Please design the folding blade for the rotors that turn anticlockwise, seen from above. Two blades make a rotor of 1,092 mm with a pitch of 356 mm.

Datum: the pivot pin, 40 mm from the rotor's axis.

- The root lies between washers 30 mm across and 14 mm apart.
- The hub's raised middle is 36 mm wide, and its face is 18.5 mm inboard of the pin. It reaches 5 mm above the root's underside. The blade folds about 90° each way and must stop against that block.
- A forged aluminium spar comes with it, to be enclosed: an eye 27 mm across and 11 high, with a 13 mm bronze bush that is 14 long, and a flat tang that reaches 125 mm outward and has ten 5 mm holes.

Each blade lifts up to 170 N and pulls outward with 5.6 kN at 3,333 rpm. It must not flutter there. Stones, sun and pesticide are daily fare. 1,600 a year.

A twisted shape at 1,600 a year, round an insert, means injection moulding. I choose PA6-GF30 for its toughness. The spar carries the pull to the pin; nylon fills its ten holes and is keyed there.

The root is 36 mm across and 14 thick. It leaves 1.5 mm of nylon over the spar's eye, while the bush stands flush with both faces. Its back is flat, 17.5 mm from the pin, which clears the hub by 1 mm; the gate is cut off there. Folded, its flank meets the corner of the hub's block.

From the root it runs into a neck 13.4 mm thick, then widens to 88 mm, seen from above, at a radius of 165. The airfoil is still 6.7 mm thick at 230 and is fullest in front. That keeps its mass near its lift, which delays flutter. I estimate the onset at about 3,600 rpm when moist and hot, a thin margin that needs a test.

From a radius of 230 outward the twist gives the full 356 mm at rest. An extra 15 %, to make up for what air and pull untwist at speed, would give 1.15 x 356 = 409 mm at three quarters of the radius, which is 53 mm or 1.2° too steep. The blade does untwist at speed, which costs lift, but I have not shown how much. Measure the pitch and the lift of a trial blade at 3,333 rpm, and raise the outer rows' shares only by what is lost, before the mould is finished. I ask the designer of the clockwise blade for the same twist, mirrored, so that both kinds lift alike.

The part in CadQuery (millimetres):

```python
"""Anticlockwise blade."""

import math
import cadquery as cq

PROP_D, PROP_PITCH = 1092, 356  # 43 x 14 inches
BLADE_X, ROOT_D, ROOT_T, ROOT_L = 40, 36, 14, 28
ROOT_BUSH, ROOT_BUSH_OVER = (10.1, 13), 0.04  # pressed into the spar's eye: bore, outside
BLADE_ROWS = [(49, 16.5, -16.5, 12.8, 0), (64, 17.5, -18.5, 13.4, 0.03), (78, 19.5, -24, 12.4, 0.2), (95, 22.5, -35, 10.4, 0.45), (125, 27, -52, 8.2, 0.7), (165, 30, -58, 6.9, 0.86), (230, 29, -55, 6.7, 1),
              (310, 26, -48, 6.5, 1), (390, 22, -39, 5.4, 1), (460, 17, -31, 3.9, 1), (515, 10, -24, 2.5, 1), (546, -1, -19, 1.8, 1)]
BLADE_SWELL = [(0, 0, 0), (0.05, 0.66, 0.57), (0.13, 0.94, 0.87), (0.25, 1, 1), (0.5, 0.74, 0.98), (0.75, 0.2, 0.85), (0.92, 0.04, 0.55), (1, 0, 0)]
ROOT_FLAT, ROOT_END, ROOT_GATE = 16, 3, 17.5  # the root's faces are flat so far from the pivot; then it thins to this and runs out in the neck; the flat at its back, where its gate is cut off
BLADE_EDGE, BLADE_DROOP = 1, 22
SPAR_EYE, SPAR_CORNER, SPAR_DRAFT, SPAR_BEVEL = (27, 11), 1.5, 5, 0.6
SPAR_ROWS = [(0.11, 0.89, 6), (0.1, 0.86, 4), (0.09, 0.76, 3), (0.08, 0.55, 3), (0.08, 0.43, 2.5), (0.14, 0.35, 2.5)]
KEY_D, KEY_HOLES = 5, [(30, 7), (30, -5), (43, 10), (43, -3), (56, 12), (56, -1), (70, 13), (70, 1), (85, 8), (102, 9)]  # the nylon runs through the tang


def tan(angle):
    return math.tan(math.radians(angle))


def both_sides(half):
    """A closed outline from its half on the +y side."""
    return [*half, *[(x, -y) for x, y in reversed(half) if y]]


def turned(profile):
    """Revolves a half section of points (r, z) about Z."""
    return cq.Workplane("XZ").polyline(profile).close().revolve(360, (0, 0, 0), (0, 1, 0))


Z = cq.Vector(0, 0, 1)


def blade_chords():
    """For each row: x from the pivot, the leading and trailing edge as (y, z), the thickness, and how flat the section is. The twist matches the pitch from a radius of 230 outward; it is less inward."""
    for r, lead, trail, thick, share in BLADE_ROWS:
        slope, droop = share * PROP_PITCH / (2 * math.pi * r), BLADE_DROOP * (2 * r / PROP_D) ** 3
        yield r - BLADE_X, (lead, lead * slope - droop), (trail, trail * slope - droop), thick, (1 - share) ** 3


def blade_face(x, lead, trail, thick, flat, way):
    """A spline from edge to edge, on the upper (way = 1) or the lower face, with the share of the chord as its parameter."""
    airfoil = 0.78 if way > 0 else 0.22
    rise = (thick - BLADE_EDGE) * (airfoil + (0.5 - airfoil) * flat)
    swell = [(u, thin + (full - thin) * flat) for u, thin, full in BLADE_SWELL]
    points = [cq.Vector(x, lead[0] + (trail[0] - lead[0]) * u, lead[1] + (trail[1] - lead[1]) * u + way * (BLADE_EDGE / 2 + rise * h)) for u, h in swell]
    return cq.Edge.makeSpline(points, parameters=[u for u, _ in swell])


def make_blade_bush():
    """It takes the wear of folding, and stands between the faces of the blade's mould."""
    bore, r, h = ROOT_BUSH[0] / 2, (ROOT_BUSH[1] + ROOT_BUSH_OVER) / 2, ROOT_T / 2
    return turned([(bore, -h), (r, -h), (r, h - 0.4), (r - 0.4, h), (bore, h)])


def spar_chords():
    """For each row of the tang: x, its two edges as (y, z) midway between the blade's faces, and its thickness. It starts inside the eye."""
    rows = [(0, (SPAR_EYE[0] / 2 - 2, 0), (2 - SPAR_EYE[0] / 2, 0), SPAR_EYE[1] - 3)]
    for row, (start, end, thick) in zip(blade_chords(), SPAR_ROWS):
        upper, lower = blade_face(*row, 1), blade_face(*row, -1)
        edges = [(upper.positionAt(share) + lower.positionAt(share)) * 0.5 for share in (start, end)]
        rows.append((row[0], *[(edge.y, edge.z) for edge in edges], thick))
    return rows


def spar_forging():
    (d, high), sections = SPAR_EYE, []
    for x, lead, trail, thick in spar_chords():
        ahead, behind = cq.Vector(x, *lead), cq.Vector(x, *trail)
        inward, rise = (behind - ahead).normalized() * SPAR_BEVEL, Z * (thick / 2)
        sections.append(cq.Wire.makePolygon([ahead, ahead + inward + rise, behind - inward + rise, behind, behind - inward - rise, ahead + inward - rise], close=True))
    eye = turned(both_sides([(0, high / 2), (d / 2 - high / 2 * tan(SPAR_DRAFT), high / 2), (d / 2, 0)]))
    eye = eye.faces("<Z or >Z").edges().fillet(SPAR_CORNER)
    return eye.union(cq.Workplane(obj=cq.Solid.makeLoft(sections, True)))


def make_ccw_spar():
    """The blade is moulded over it. It takes the root's pull to the pin, and leaves no nylon thicker than a mould can pack."""
    return (
        spar_forging()
        .cut(cq.Workplane("XY").circle(ROOT_BUSH[1] / 2).extrude(ROOT_T, both=True))
        .cut(cq.Workplane("XY").pushPoints(KEY_HOLES).circle(KEY_D / 2).extrude(ROOT_T, both=True))
    )


def blade_form():
    """Its origin is the middle of the pivot. Its section is meant to hold off flutter up to about 3600 rpm, which is an estimate."""
    sections = []
    for row in blade_chords():
        upper, lower = blade_face(*row, 1), blade_face(*row, -1)
        sections.append(cq.Wire.assembleEdges([
            upper,
            cq.Edge.makeLine(upper.endPoint(), lower.endPoint()),
            lower,
            cq.Edge.makeLine(lower.startPoint(), upper.startPoint()),
        ]))
    root = (
        cq.Workplane("XY")
        .moveTo(0, -ROOT_D / 2)
        .lineTo(ROOT_L, -ROOT_D / 2)
        .lineTo(ROOT_L, ROOT_D / 2)
        .lineTo(0, ROOT_D / 2)
        .threePointArc((-ROOT_D / 2, 0), (0, -ROOT_D / 2))
        .close()
        .extrude(ROOT_T / 2, both=True, taper=1)
    )
    side = both_sides([(-ROOT_GATE, 0), (0.1 - ROOT_GATE, ROOT_T / 2), (ROOT_FLAT, ROOT_T / 2), (ROOT_L, ROOT_END / 2)])
    seat = cq.Workplane("XY", origin=(0, 0, -ROOT_T / 2)).circle(ROOT_FLAT - 0.5).extrude(-1)  # the lower washer's seat
    return (
        root
        .intersect(cq.Workplane("XZ").polyline(side).close().extrude(ROOT_D, both=True))
        .union(cq.Workplane(obj=cq.Solid.makeLoft(sections)))
        .cut(seat)
    )


def make_ccw_blade():
    """Its root is solid round the spar."""
    return (
        blade_form()
        .cut(make_ccw_spar())
        .cut(make_blade_bush())
        .cut(cq.Workplane("XY").circle((ROOT_BUSH[0] + 1) / 2).extrude(ROOT_T, both=True))
    )


result = make_ccw_blade()
```
